The black front band over a robot's sensors is lowered from above onto two posts that can't be reached once it is on, and needs a pair of these to hold its nose, 600 a year. At post height, measured back from the band's inner face, which leans back 8.9°, each post's headed stud is 32 mm away, 5 mm thick with a 9 mm head 3 mm above the post, and an M4 thread that stays accessible from above is 128 away. A hand can press down on the nose with 100 N, and the band may slide 12 mm forward while it is being fitted. The band is bowed, and these distances run square to it, 5.7° askew to that slide, to opposite sides on the two tabs.

The stud can't be reached, so it has to catch by itself. A keyhole does that: a 12.5 mm hole passes over the 9 mm head, then the band slides back 12 mm and the stud enters a flared slot that ends at 5.8. As the slide is askew, the stud also shifts 1.2 mm sideways in the tab: the hole has 1.75 mm to spare round the head, and the flare leads the stud in. One screw at the accessible end stops it sliding out again. That screw's slot allows 1.5 mm either way.

I cut it by laser from aluminium 5052, 30 wide and 2.5 thick, which leaves 0.5 mm under the stud's head. The front is folded up about 23 mm and leans back 8.9° to lie flat against the band for bonding.

The weakest section is across the large hole, where 17.5 mm remain. With 100 N on one tab, 3.2 N m at the stud falls to 2.8 there, or about 155 MPa, under the alloy's yield of some 190.

The part in CadQuery (millimetres):

```python
"""Band tab. Its keyhole takes the stud at the nose, and its tail a screw from above."""

import math
import cadquery as cq

SEAM = 2
WAIST_Z = 984
SHELL_TOP = WAIST_Z - SEAM
CAP_TOP = 1110
CAP_LEAN = 20
BAND_LEAN = math.degrees(math.atan(CAP_LEAN / (CAP_TOP - SHELL_TOP)))
TAB_W = 30
TAB_HOLE = 32
STUD_D = 5
BAND_TAB_HOLE = 128
BAND_TAB_T = 2.5
BAND_SLIDE = 12
KEYHOLE_D = 12.5
SETTING = 3
CLEAR = {3: 3.4, 4: 4.5, 5: 5.5, 6: 6.6, 8: 9}


def sin(degrees):
    return math.sin(math.radians(degrees))


def cos(degrees):
    return math.cos(math.radians(degrees))


def tan(degrees):
    return math.tan(math.radians(degrees))


t, r = BAND_TAB_T, STUD_D / 2 + 0.4
heel = -t / 2 * (1 / cos(BAND_LEAN) + tan(BAND_LEAN))
tip_y, tip_z = heel - 22 * tan(BAND_LEAN), t / 2 + 22
dy, dz = t / 2 * cos(BAND_LEAN), t / 2 * sin(BAND_LEAN)

# The sheet, folded up at the heel: inside radius t, outside radius 2 t
tab = (
    cq.Workplane("YZ")
    .polyline([
        (-BAND_TAB_HOLE - 10, 0),
        (0, 0),
        (tip_y + dy, tip_z + dz),
        (tip_y - dy, tip_z - dz),
        (2 * heel, t),
        (-BAND_TAB_HOLE - 10, t),
    ])
    .close()
    .extrude(TAB_W / 2, both=True)
    .edges(cq.selectors.NearestToPointSelector((0, 0, 0)))
    .fillet(2 * t)
    .edges(cq.selectors.NearestToPointSelector((0, 2 * heel, t)))
    .fillet(t)
)

screw_slot = (
    cq.Workplane("XY", origin=(0, -BAND_TAB_HOLE, 0))
    .slot2D(SETTING + CLEAR[4], CLEAR[4], 90)
    .extrude(t)
)

keyhole = (
    cq.Workplane("XY", origin=(0, -TAB_HOLE, 0))
    .circle(r)
    .extrude(t)
    .polyline([(r, 0), (-r, 0), (-r, -2), (-r - 1.5, -BAND_SLIDE), (r + 1.5, -BAND_SLIDE), (r, -2)])
    .close()
    .extrude(t)
    .moveTo(0, -BAND_SLIDE)
    .circle(KEYHOLE_D / 2)
    .extrude(t)
)

result = tab.cut(screw_slot).cut(keyhole)
```
